Inside a top-loading steam autoclave, two stacked baskets have to stand above the boiling water on something that lets steam rise and the heavier air sink to a vent below, and that a person can lift out by hand for cleaning. It lies loose on three 8 mm pins, 120° apart, which reach 17 mm in from the wall of the 340 mm bore; the baskets have flat perforated floors of 318 mm diameter, may be set down at any angle, make a stack 410 mm high and weigh 342 N loaded. The lid's lowest edge is 424 mm above the pins' tops, everything sees wet steam at up to 134 °C, and production is 1,500 machines a year.

A flat basket floor on a flat shelf would close many of the holes, depending on how the basket is turned. So four radial ribs are pressed up 4 mm, and steam and air can cross between the two sheets. With the 2 mm sheet that makes 6 mm in height, and the 410 mm stack still clears the lid by 8 mm.

It is 304 sheet, turret punched, with the ribs formed in the same machine and no dedicated press die. Electropolishing then smooths the punched edges.

The diameter is 334 mm. That leaves 3 mm all round for lifting it out, and if it slides fully to one side it still reaches 11 mm over the pins.

There are 79 holes of 10 mm at 28 mm pitch, left out where the ribs stand. Two 30 mm holes near the middle take a finger each, and the shelf weighs only about 13 N. Its sag under the full load is to be tested.

The part in FreeCAD (millimetres):

```python
"""Shelf."""

from math import sqrt
import FreeCAD as App
import Part
from FreeCAD import Vector

SHELF_D = 334
SHELF_T = 2
RIB, RIB_R, RIB_H, FINGER_D = (50, 8), 130, 4, 30
HOLE_D = 10
HOLE_PITCH = 28
ORIGIN, Z = Vector(0, 0, 0), Vector(0, 0, 1)


def rod(d, low, high, at=(0, 0)):
    return Part.makeCylinder(d / 2, high - low, Vector(*at, low))


def perforations(d):
    grid = [(i * HOLE_PITCH, j * HOLE_PITCH) for j in range(-6, 7) for i in range(-6, 7)]
    return [(x, y) for x, y in grid if sqrt(x * x + y * y) < d / 2 - 2 * HOLE_D]


def perforated_disc(d, t, holes):
    return rod(d, 0, t).cut([rod(HOLE_D, 0, t, at) for at in holes])


def tapered_rib():
    half = (RIB[0] - RIB[1]) / 2
    r_top = RIB[1] / 2
    r_base = r_top + RIB_H
    low, high = SHELF_T, SHELF_T + RIB_H
    profile = Part.makePolygon([
        Vector(-half, -r_base, low),
        Vector(-half, r_base, low),
        Vector(-half, r_top, high),
        Vector(-half, -r_top, high),
        Vector(-half, -r_base, low),
    ])
    middle = Part.Face(profile).extrude(Vector(2 * half, 0, 0))
    end = Part.makeCone(r_base, r_top, RIB_H, Vector(0, 0, low), Z, 180)
    end = end.rotated(ORIGIN, Z, -90).translated(Vector(half, 0, 0))
    return middle.fuse([end, end.rotated(ORIGIN, Z, 180)]).removeSplitter()


FINGER_HOLES = [(s * HOLE_PITCH, 0) for s in (-1, 1)]
SHELF_HOLES = [(x, y) for x, y in perforations(SHELF_D) if (x, y) not in FINGER_HOLES and (x * y or abs(x + y) < RIB_R - RIB[0] + HOLE_D)]

rib = tapered_rib().translated(Vector(RIB_R, 0, 0))
ribs = [rib.rotated(ORIGIN, Z, 90 * i) for i in range(4)]

part = perforated_disc(SHELF_D, SHELF_T, SHELF_HOLES)
part = part.fuse(ribs).removeSplitter()
part = part.cut([r.translated(Vector(0, 0, -SHELF_T)) for r in ribs])
part = part.cut([rod(FINGER_D, 0, SHELF_T, at) for at in FINGER_HOLES])

result = part.removeSplitter()
Part.show(result)
```
